Rotor blanks, 51 mm across and 0.5 mm thick, are pushed down one on another at 300 a minute. Each has dimples that must be pressed into the blank below. This ring supplies the resistance: about 10 kN of friction, never more than 15.

From its axis and the top face of the backing plate (z = 0):
- a 78 mm bore above, 25 mm deep, whose upper 15 mm holds the blanking die, bored 51 mm and bearing down with 32 kN;
- a 60 mm hole through the 31 mm backing plate below;
- a 54 mm passage in the shoe under that;
- 5 mm pilots reaching down at (±26.5, ±22.3);
- an 8 mm m6 dowel standing at (−39, 0).

It wears, so it must come out from above without dismantling the plates. We build ten tools a year.

Friction comes from a bore slightly under the blank: 50.98 mm against 51. The shank is 59.5 mm outside, leaving a 4.26 mm wall that can stretch inside its 60 mm hole. With a rigid blank the wall reaches about 82 MPa, which presses at 82 × 4.26 / 25.5 = 13.7 MPa. Over 37 mm of height, with friction of 0.13, that makes about 11 kN. The thicker head grips harder and the slotted blanks give a little, so the 15 kN limit needs a test.

A head 10 mm high fills the 78 mm bore under the blanking die and stands on the backing plate. Cutting and friction together, 47 kN, press there at about 28 MPa. The shank is 30 mm long and ends 1 mm above the shoe. The first 3 mm of bore are tapered by 0.1 mm a side, so blanks enter without catching.

I turn it from D2 hollow bar, harden it, and grind head, shoulder and bore in one clamping. The head has 5.5 mm holes for the pilots and a notch for the dowel.

The part in CadQuery (millimetres):

```python
"""Choke ring."""

import cadquery as cq


def pairs(xs, y):
    """Each x at both -y and y."""
    return [(x, side * y) for x in xs for side in (-1, 1)]


PITCH = 53
ROTOR_D = 51
PILOT_Y = 22.3
STATION_PILOTS = pairs((-PITCH / 2, PITCH / 2), PILOT_Y)
DIE_T = 25
SLIP = 0.012
RIM_EDGE = 0.5
LEAD, LEAD_L = 0.5, 2  # lead-in
NECK_W, NECK_DEPTH = 1.5, 0.25  # run-out at the shoulder
RING_PLAY = 0.004
RING_OD = 78
KEY_D = 8
RING_T = 15
CHOKE_BORE, CHOKE_MOUTH, CHOKE_MOUTH_L = ROTOR_D - 0.02, 0.1, 3
CHOKE_HEAD = DIE_T - RING_T
CHOKE_SHANK = 30
CHOKE_OD = 59.5
CHOKE_PILOT_D = 5.5

bore_r = CHOKE_BORE / 2
shank_r = CHOKE_OD / 2
head_r = (RING_OD - RING_PLAY) / 2

# A shank under a head, with the shoulder at z = 0
choke = (
    cq.Workplane("XZ")
    .polyline(
        [
            (bore_r, -CHOKE_SHANK),
            (shank_r - LEAD, -CHOKE_SHANK),
            (shank_r, -CHOKE_SHANK + LEAD_L),
            (shank_r, -NECK_W),
            (shank_r - NECK_DEPTH, -NECK_W),
            (shank_r - NECK_DEPTH, 0),
            (head_r - RIM_EDGE, 0),
            (head_r, RIM_EDGE),
            (head_r, CHOKE_HEAD - RIM_EDGE),
            (head_r - RIM_EDGE, CHOKE_HEAD),
            (bore_r + CHOKE_MOUTH, CHOKE_HEAD),
            (bore_r, CHOKE_HEAD - CHOKE_MOUTH_L),
        ]
    )
    .close()
    .revolve(360, (0, 0, 0), (0, 1, 0))
)

pilots = (
    cq.Workplane("XY")
    .pushPoints(STATION_PILOTS)
    .circle(CHOKE_PILOT_D / 2)
    .extrude(CHOKE_HEAD)
)
key = (
    cq.Workplane("XY")
    .pushPoints([(-RING_OD / 2, 0)])
    .circle((KEY_D + SLIP) / 2)
    .extrude(CHOKE_HEAD)
)

result = choke.cut(pilots).cut(key)
```
